- Bearing between a steel link and a fixed pin in a wheelchair leg rest.
- The link is 12 mm thick, with a reamed 12 mm bore. The bush is pressed in from the side that faces an aluminium wall.
- That wall is 6 mm from the link. The bush must keep the link from touching it, with about 0.5 mm of side play.
- The pin is ground to 9.94 mm and stands out of the wall.
- Motion: up to 110 degrees, slowly, a few times an hour, without grease.
- Load: 2,900 N across the pin.
- Water and grit reach it, and workshops replace it with a bench press.
- Quantity: 8,000 a year.

Catalogue flanged bushes have flanges of about 1 mm, and here the gap is 6 mm. I make the spacer and the bearing in one: an 18 mm flange, 5.5 mm thick, which leaves the 0.5 mm of play.

Acetal runs dry on ground steel and takes up little water. Turned from rod it needs no mould. The load presses with 2,900 / (9.94 × 11.5) = 25 MPa.

The barrel is 12.08 mm outside, 0.08 mm over the link's bore. Its wall is only 1 mm, so the press fit closes the bore by about as much. I therefore make the bore 10.1 mm: 10.1 − 0.08 − 9.94 leaves 0.08 mm of running play. A tapered tip starts the barrel in the link, and it stops 0.5 mm short of the far face.

The model, in CadQuery:

```python
"""Tail bush. Its thick flange keeps the link off the aluminium wall."""

import cadquery as cq

PRESS = 0.04
SIDE_FLOAT = 0.5  # beside rolled plate, welds and powder coat
BAR_OUT = 20.5
JOURNAL, BUSH_WALL, BUSH_FLANGE_D = 10, 1, 18
BUSH_SEAT = JOURNAL + 2 * BUSH_WALL
THICK_T = 12
THICK_IN = BAR_OUT + BUSH_WALL
THICK_OUT = THICK_IN + THICK_T
TROUGH_IN = 39.5
TAIL_BORE = 10.1  # the thin acetal bush closes to the journal's size as it is pressed into its link

TAIL_FLANGE, TAIL_R = TROUGH_IN - THICK_OUT - SIDE_FLOAT, BUSH_SEAT / 2 + PRESS
TAIL_BUSH = [(TAIL_R - 0.3, THICK_T - 0.5), (TAIL_R, THICK_T - 1), (TAIL_R, 0), (BUSH_FLANGE_D / 2, 0), (BUSH_FLANGE_D / 2, -TAIL_FLANGE)]
profile = TAIL_BUSH
bore = TAIL_BORE

result = (
    cq.Workplane("XZ")
    .polyline([(bore / 2, profile[0][1]), *profile, (bore / 2, profile[-1][1])])
    .close()
    .revolve(360, (0, 0), (0, 1))
)
```
